The rod of a knee damper carries up to 5.7 kN in compression and slides through a 10 mm bush, seal and wiper at every step, by 35 mm at most. Zero is the floor inside the piston's 6 mm high crown. Below it the piston has an M8 × 0.75 thread 5.8 mm deep; at 58.5 mm stands the face of the upper eye, with an M6 × 0.75 thread 8.3 mm deep. Inside the rod, a 3.9 mm valve stem rises from below. A pendulum 2.5 mm thick swings across the axis between 1.9 and 11.5 mm, on a 2 mm pin 7 mm up and 0.6 mm off centre. A 2.95 mm pushrod with an O-ring comes down from the eye to work it. The yearly number is 400.

A sliding seal needs a hard, smooth surface, so the rod is 42CrMo4, turned, ground and chromed to 9.95 mm.

Each end has a shoulder with a smaller thread beyond it. The push passes through the shoulders, with 5,700 N / 21 mm² = 270 MPa at the lower one, and the threads only hold the joints together. Reliefs 1.2 mm wide let both threads run right up to them.

The bore is stepped to suit what moves inside: 4 mm for the valve stem, 3.4 mm of free room, then 3 mm from 34 mm upward, where the pushrod is guided and sealed. A short lead at the top lets its O-ring in.

A slot 3 mm wide, from 0.8 to 12.6 mm, gives the pendulum its room. The pin hole crosses it, and this is the smallest section under the push: about 34 mm² remain, so 5.7 kN give some 170 MPa, which the steel carries easily.

The part in build123d (millimetres):

```python
"""Piston rod."""

import math
from build123d import *

CRANK = (28, 593)  # the damper's upper pin, through the eye, as (y, z) in the leg
TRUNNION = (4, 430)  # the damper's lower pin, likewise
DAMPER_LENGTH = math.dist(TRUNNION, CRANK)
ROD_D = 10
ROD_PLAY = 0.05
PISTON_AT = 86.7
ROD_THREAD = 8
EYE_THREAD = 6
ROD_RELIEF = 1.2
VALVE_WAY = 4
EYE_DROP = 19.6
ROD_L, ROD_TAIL, ROD_NOSE, ROD_BORE, ROD_LEAD = DAMPER_LENGTH - EYE_DROP - PISTON_AT, 5, 7.2, 3, 0.4
VALVE_WAY_TO = 2.5
ROD_CLEAR = 3.4
ROD_CLEAR_TO = 34
SLOT_W, SLOT_FROM, SLOT_TO = 3, 0.8, 12.6  # the pendulum's room in the rod
PENDULUM_PIVOT = (-0.6, 7)
PENDULUM_PIN = 2


def corners(points):
    """A half section as (r, z, radius of the arc that ends there). A third number in a given point breaks that corner, a fourth is such a radius."""
    out = []
    for k, (r, z, *more) in enumerate(points):
        if more and more[0]:
            for other in (points[k - 1], points[(k + 1) % len(points)]):
                share = more[0] / math.dist((r, z), other[:2])
                out.append((r + (other[0] - r) * share, z + (other[1] - z) * share, 0))
        else:
            out.append((r, z, more[1] if len(more) > 1 else 0))
    return out


def half_section(points):
    points = corners(points)
    with BuildSketch(Plane.XZ) as sketch:
        with BuildLine():
            for a, b in zip(points, points[1:] + points[:1]):
                RadiusArc(a[:2], b[:2], b[2]) if b[2] else Line(a[:2], b[:2])
        make_face()
    return sketch.sketch


def hole(at, along, *steps, lead=0.0):
    """The room of a stepped hole: (diameter, depth) for each step, and a chamfer at its mouth."""
    with BuildPart(Plane(at, z_dir=along)) as room:
        for d, depth in steps:
            Cylinder(d / 2, depth, align=(Align.CENTER, Align.CENTER, Align.MIN))
        if lead:
            Cone(steps[0][0] / 2 + lead, steps[0][0] / 2, lead, align=(Align.CENTER, Align.CENTER, Align.MIN))
    return room.part


def slot(length, width):
    with BuildSketch() as outline:
        SlotOverall(length, width, rotation=90)
    return outline.sketch


ROD_R, ROD_ROOT, NOSE_ROOT = (ROD_D - ROD_PLAY) / 2, ROD_THREAD / 2 - 0.5, EYE_THREAD / 2 - 0.5
ROD_SECTION = [(VALVE_WAY / 2, -ROD_TAIL), (ROD_THREAD / 2, -ROD_TAIL, 0.5), (ROD_THREAD / 2, -ROD_RELIEF), (ROD_ROOT, -ROD_RELIEF), (ROD_ROOT, 0), (ROD_R, 0, 0.2), (ROD_R, ROD_L, 0.4), (NOSE_ROOT, ROD_L), (NOSE_ROOT, ROD_L + ROD_RELIEF),
               (EYE_THREAD / 2, ROD_L + ROD_RELIEF), (EYE_THREAD / 2, ROD_L + ROD_NOSE, 0.5), (ROD_BORE / 2, ROD_L + ROD_NOSE, ROD_LEAD),
               (ROD_BORE / 2, ROD_CLEAR_TO), (ROD_CLEAR / 2, ROD_CLEAR_TO), (ROD_CLEAR / 2, VALVE_WAY_TO), (VALVE_WAY / 2, VALVE_WAY_TO)]


def rod_slot():
    return Plane.XZ * Pos(0, (SLOT_FROM + SLOT_TO) / 2) * slot(SLOT_TO - SLOT_FROM, SLOT_W)


with BuildPart() as rod:
    revolve(half_section(ROD_SECTION), Axis.Z)
    extrude(rod_slot(), ROD_D, both=True, mode=Mode.SUBTRACT)
    add(hole((-ROD_D, *PENDULUM_PIVOT), (1, 0, 0), (PENDULUM_PIN, 2 * ROD_D)), mode=Mode.SUBTRACT)

result = rod.part
```
